- Closes the back of an outdoor resistor cabinet, lets cooling air in behind the resistor and lets it out at the top. Heights are from the plinth, widths from the cabinet's middle.
- The body is 800 mm wide and runs from 140 to 1665 mm. The side walls end in laps that reach in to 375 mm on each side; this wall lies on them.
- The resistor stands from 230 to 1142 mm. Behind it, at least 0.07 m² of inlet is needed. Two guard screens, 350 mm square, lie inside at 460 and 920 mm.
- Outlet: at least 0.11 m² before its screen, under a rain hood 744 mm wide that covers 1477 to 1652 mm.
- An M16 earth bolt passes at 120 mm to the right seen from the front, 230 mm up.
- A pull on the roof may rack the wall with 500 N.
- IP23: no 12.5 mm probe, no spray. No reliance on paint.
- 200 a year.

Most of this wall's work is breathing without letting in rain or fingers. It is a flat 304 sheet, 794 x 1525 x 1.5 mm, which needs no paint. A laser could cut the outline but not raise louvres, so a turret press punches the holes and forms the louvres in one setting.

There are 96 louvres, in two fields of 3 x 16 centred on the screens. Each opens downwards, so spray meets a closed slope. The gap is 9 mm high, too small for the probe, and about 82 mm long on average: 96 x 82 x 9 = 0.071 m².

The outlet is three windows of 236 x 160 mm, 0.113 m² in all. The 12 mm bars between them back up the thin screen. The windows end 366 mm from the middle, clear of the laps.

That leaves a 31 mm strip at each edge. If these two took all the racking, each would see 250 N x 80 mm / (1.5 x 31² / 6) = 83 MPa, which 304 bears.

CAD program (CadQuery, mm):

```python
"""Rear wall. Lies flat, outside up, about its middle."""

import cadquery as cq

WIDTH = 800
HEIGHT = 1525
WALL_T = 1.5
FOOT_H = 140
MID_Z = FOOT_H + HEIGHT / 2
LOUVRE_L, LOUVRE_W, LOUVRE_H = 94, 17, 10.5
LOUVRE_PITCH, LOUVRE_COUNT, LOUVRE_ZS = (100, 21), (3, 16), (460, 920)  # two fields behind the stack, 0.07 m2
OUTLET, OUTLET_PITCH, OUTLETS, OUTLET_Z = (236, 160), 248, 3, 1566  # windows at the top of the rear wall
EARTH_X = 120
EARTH_Z = 230
CLEAR = {4: 4.5, 6: 6.6, 8: 9, 10: 11, 12: 14, 16: 17.5}  # clearance holes


def louvre():
    """A hood that stands highest along its lower, cut edge."""
    l, w, h = LOUVRE_L / 2, LOUVRE_W / 2, LOUVRE_H
    ends = (
        cq.Workplane("XZ")
        .polyline([(-l, 0), (l, 0), (l - h, h), (h - l, h)])
        .close()
        .extrude(w, both=True)
    )
    return (
        cq.Workplane("YZ")
        .polyline([(-w, 0), (w, 0), (-w, h)])
        .close()
        .extrude(l, both=True)
        .intersect(ends)
    )


hood = louvre().val()
hoods = (
    cq.Workplane()
    .rarray(*LOUVRE_PITCH, *LOUVRE_COUNT)
    .eachpoint(lambda loc: hood.moved(loc), True)
)

wall = (
    cq.Workplane()
    .rect(WIDTH - 4 * WALL_T, HEIGHT)
    .pushPoints([(-EARTH_X, EARTH_Z - MID_Z)])
    .circle(CLEAR[16] / 2)
    .center(0, OUTLET_Z - MID_Z)
    .rarray(OUTLET_PITCH, 1, OUTLETS, 1)
    .rect(*OUTLET)
    .extrude(WALL_T)
)
for field in LOUVRE_ZS:
    wall = wall.union(hoods.translate((0, field - MID_Z, WALL_T)))
    wall = wall.cut(hoods.translate((0, field - MID_Z, 0)))

result = wall
```
